Please design the cover that closes the underside of a 20 × 8 mm servo. Height 0 is the lowest level allowed, and the joint with the middle case is at 5.3. Lengths count from the case's middle.

A 7 mm motor on the centre line at y −5.73 hangs down to 1.5. Its two 0.4 wires loop toward the other end, no lower than 1.7. The middle case offers a recess 7.2 wide, rounded about y 5.75, in which a circuit board has its underside at 6.1; the cover must keep it there. At the y 10 end a soft grommet, 4.5 wide and 3.7 high, stands on a sill at 2.1 and needs 0.5 of squeeze both ways.

Four M1 screws at (±3.05, ±9.05), with heads 1.9 × 0.7, come from below and must not stand proud. It sees knocks, dust and splashes, and 10,000 are needed each year.

Beside a 7 mm motor in an 8 mm case only 0.4 of wall is left, so this is milled from 6061 and anodised.

The floor is about 0.4 thick. Under the motor it lies low and leaves 1.1 free. Beyond the motor nothing hangs below 1.7, so the underside steps up by 1 over a 40 degree ramp, which saves weight.

Corner reliefs sink the screw heads, with seats at 0.8 and, past the step, 1.8. They cut in close to the motor, so its 7.2 room stops at 1.2, and only a narrower well, 6.1 wide, goes deeper. The thinnest place is 0.24, between the tray and the reliefs at the lead end.

A lip 7.16 wide and 0.7 high centres the cover in the recess and ends 0.1 under the board, which shuts it in. The notch is 4 wide with its sill at 2.1, so the grommet is squeezed by 0.5 in width and, once the case is closed, in height.

CAD program (OpenSCAD, mm):

```openscad
// Bottom cover.

$fn = 96;
EPS = 0.01;

CASE_L = 20;
CASE_W = 8;
CASE_R = 0.6;
LOWER_SEAM = 5.3;
EDGE_BREAK = 0.1;
STEP_H = 1;
STEP_Y = -1.3;
STEP_ANGLE = 40;
STEP_R = 1.3;
RELIEF_D = 2.1;
RELIEF_H = 0.8;
SCREW_INSET = 0.95;
SCREW_HOLE = 1.1;
// [module, pinion, wheel]
STAGES = [[0.12, 12, 44], [0.12, 12, 50], [0.16, 14, 41],
          [0.16, 16, 39], [0.22, 11, 29]];
CENTRES = [for (s = STAGES) s[0] * (s[1] + s[2]) / 2];
OUT_Y = 5.75;
MAIN_Y = OUT_Y - CENTRES[4];
FIRST_Y = MAIN_Y - CENTRES[1];
MOTOR_Y = FIRST_Y - CENTRES[0];
POCKET_R = 1.3;
SPIGOT_PLAY = 0.02;
LIP_H = 0.7;
BAY_W = 7.2;
TRAY_W = 6.4;
FLOOR_T = 0.4;
WELL_W = 6.1;
WELL_END_Y = -2.1;
LIP_START_Y = -0.3;
MOTOR_ROOM_D = 7.2;
MOTOR_ROOM_END_Y = -2;
MOTOR_ROOM_Z = RELIEF_H + FLOOR_T;
TRAY_FLOOR = STEP_H + FLOOR_T;
NOTCH_W = 4;
NOTCH_Z = 2.1;
SCREWS = [for (sy = [-1, 1], sx = [-1, 1])
    [sx * (CASE_W / 2 - SCREW_INSET), sy * (CASE_L / 2 - SCREW_INSET)]];

// Height of the face that a case screw's head bears on.
function head_seat(y) = RELIEF_H + (y > STEP_Y ? STEP_H : 0);

module rounded_rectangle(width, length, r) {
    offset(r = r)
        square([width - 2 * r, length - 2 * r], center = true);
}

// A slot with round ends about two points of the centre line.
module oval(width, y0 = MOTOR_Y, y1 = OUT_Y) {
    hull()
        for (y = [y0, y1])
            translate([0, y]) circle(d = width);
}

// A pocket that is round about round_y at its low end and square at flat_y.
module bay(width, round_y, flat_y, corner = POCKET_R) {
    hull() {
        translate([0, round_y]) circle(d = width);
        for (sx = [-1, 1])
            translate([sx * (width / 2 - corner), flat_y - corner])
                circle(r = corner);
    }
}

// Side view of the space under the cover, with a ramp between its two levels.
module underside() {
    run = STEP_H / 2 / tan(STEP_ANGLE);
    foot = [STEP_Y - run, 0];
    head = [STEP_Y + run, STEP_H];
    offset(r = -STEP_R) offset(delta = STEP_R)
        offset(r = STEP_R) offset(delta = -STEP_R)
            polygon([[-CASE_L, -CASE_L], [CASE_L, -CASE_L], [CASE_L, STEP_H],
                     head, foot, [-CASE_L, 0]]);
}

module lip() {
    r = BAY_W / 2 - SPIGOT_PLAY;
    difference() {
        translate([0, 0, LOWER_SEAM - EPS])
            hull()
                for (y = [MOTOR_Y, OUT_Y])
                    translate([0, y, 0]) {
                        cylinder(r = r, h = LIP_H - EDGE_BREAK + EPS);
                        cylinder(r = r - EDGE_BREAK, h = LIP_H + EPS);
                    }
        translate([-CASE_W / 2, LIP_START_Y - CASE_L, LOWER_SEAM - 1])
            cube([CASE_W, CASE_L, LIP_H + 2]);
    }
}

difference() {
    union() {
        translate([0, 0, -1])
            linear_extrude(LOWER_SEAM + 1)
                rounded_rectangle(CASE_W, CASE_L, CASE_R);

        // A lip centres the cover in the middle case and shuts the board in
        lip();
    }

    // The underside steps up beyond the motor
    rotate([90, 0, 90])
        linear_extrude(2 * CASE_W, center = true)
            underside();

    // Corner reliefs for the screw heads
    for (p = SCREWS) {
        translate([p.x + sign(p.x) * RELIEF_D / 2, p.y + sign(p.y) * RELIEF_D / 2, -2])
            linear_extrude(head_seat(p.y) + 2)
                rounded_rectangle(2 * RELIEF_D, 2 * RELIEF_D, RELIEF_D / 2);
        translate([p.x, p.y, 0])
            cylinder(d = SCREW_HOLE, h = 2 * CASE_L, center = true);
    }

    // Tray for the wires, room for the motor, which reaches down into the deep end, well under it, notch for the grommet
    translate([0, 0, TRAY_FLOOR])
        linear_extrude(LOWER_SEAM) {
            oval(TRAY_W);
            oval(MOTOR_ROOM_D, MOTOR_Y, MOTOR_ROOM_END_Y);
        }
    translate([0, MOTOR_Y, MOTOR_ROOM_Z])
        cylinder(d = MOTOR_ROOM_D, h = TRAY_FLOOR - MOTOR_ROOM_Z + EPS);
    translate([0, 0, FLOOR_T])
        linear_extrude(LOWER_SEAM)
            bay(WELL_W, MOTOR_Y, WELL_END_Y);
    translate([-NOTCH_W / 2, OUT_Y, NOTCH_Z])
        cube([NOTCH_W, CASE_L - 2 * OUT_Y, LOWER_SEAM]);
}
```
